- Holds a quadcopter's battery socket under its lower deck, facing sideways. Pupils push the plug in and pull it out at every flight.
- Datum: the socket's axis, at the back of its flange.
- Socket (XT60E): flange 34 x 16 x 2 mm, with two M3 screws 25 mm apart that reach 4 mm behind it. Its body, 16 x 8 mm, runs 10 mm back, followed by solder cups with thick leads.
- Deck: its underside is 9 mm above the axis. Two M3 screws come down through it, 26 mm apart, 4 mm behind the flange's back, and reach 5 mm below the deck.
- A leg stands 18.5 mm to one side of the axis. The floor is 21 mm below it.
- -20 to +40 °C. Quantity: 200 a year.

This is a small block with a window and four threads, so I print it in PETG with the socket's axis upright. The window then needs no support.

The block is 34 mm wide like the flange, which leaves 1.5 mm to the leg. The flange rests on its face, so pushing the plug in presses on the block and not on the flange's screws. The window is 16.6 x 8.6 mm, 0.3 mm of play on each side, with a small chamfer at its edge. The socket's body passes right through the 8 mm thickness, and its solder cups stay free behind.

Screws in bare plastic would loosen with daily plugging, so all four go into brass inserts. The vertical and horizontal insert holes nearly meet at each side. At 5.6 mm deep, the upper ones end 1.4 mm above the others.

The part in FreeCAD (millimetres):

```python
"""Socket holder. About the power socket's axis, which is y; the flange lies on y = 0."""

import FreeCAD as App
import Part
from FreeCAD import Vector

SIDES = (-1, 1)
INSERT_D = 4
SHORT_INSERT = 4
MOUTH = 0.3  # lead-in of the holes for inserts
SHELL_Z = 33
FIT = 0.3
DECK_T, DECK_TOP = 3, SHELL_Z
DECK_Z = DECK_TOP - DECK_T
XT60_W = 16
XT60_H = 8
XT60_FLANGE, XT60_SCREWS, HOLDER_T, HOLDER_SCREWS = (34, 16, 2), 25, 8, 26
XT60_AT = (-63, 36.5, DECK_Z - 1 - XT60_FLANGE[1] / 2)  # the middle of the flange's back, as placed in the quadcopter; in this part it is the origin


def edges_along_y(shape):
    """The edges of a block that run through its thickness."""
    return [e for e in shape.Edges if abs(e.CenterOfMass.y + HOLDER_T / 2) < 1e-6]


def insert_hole(point, direction):
    """A hole for a short insert, with its lead-in, from point along direction."""
    hole = Part.makeCylinder(INSERT_D / 2, SHORT_INSERT + 1.6, point, direction)
    mouth = Part.makeCone(INSERT_D / 2 + MOUTH, INSERT_D / 2, MOUTH, point, direction)
    return hole.fuse(mouth)


(width, height, _), top = XT60_FLANGE, DECK_Z - XT60_AT[2]
holder = Part.makeBox(width, HOLDER_T, top + height / 2, Vector(-width / 2, -HOLDER_T, -height / 2))
holder = holder.makeFillet(3, [e for e in edges_along_y(holder) if e.CenterOfMass.z < 0])

opening_w, opening_h = XT60_W + 2 * FIT, XT60_H + 2 * FIT
opening = Part.makeBox(opening_w, HOLDER_T, opening_h, Vector(-opening_w / 2, -HOLDER_T, -opening_h / 2))
opening = opening.makeFillet(0.5, edges_along_y(opening))
holder = holder.cut(opening)

rim = [
    e for e in holder.Edges
    if abs(e.BoundBox.YMin) < 1e-3 and abs(e.BoundBox.YMax) < 1e-3
    and abs(e.CenterOfMass.x) < opening_w / 2 + 0.01
    and abs(e.CenterOfMass.z) < opening_h / 2 + 0.01
]
holder = holder.makeChamfer(MOUTH, rim)

for side in SIDES:
    holder = holder.cut(insert_hole(Vector(side * XT60_SCREWS / 2, 0, 0), Vector(0, -1, 0)))
    holder = holder.cut(insert_hole(Vector(side * HOLDER_SCREWS / 2, -HOLDER_T / 2, top), Vector(0, 0, -1)))

result = holder.removeSplitter()
Part.show(result)
```
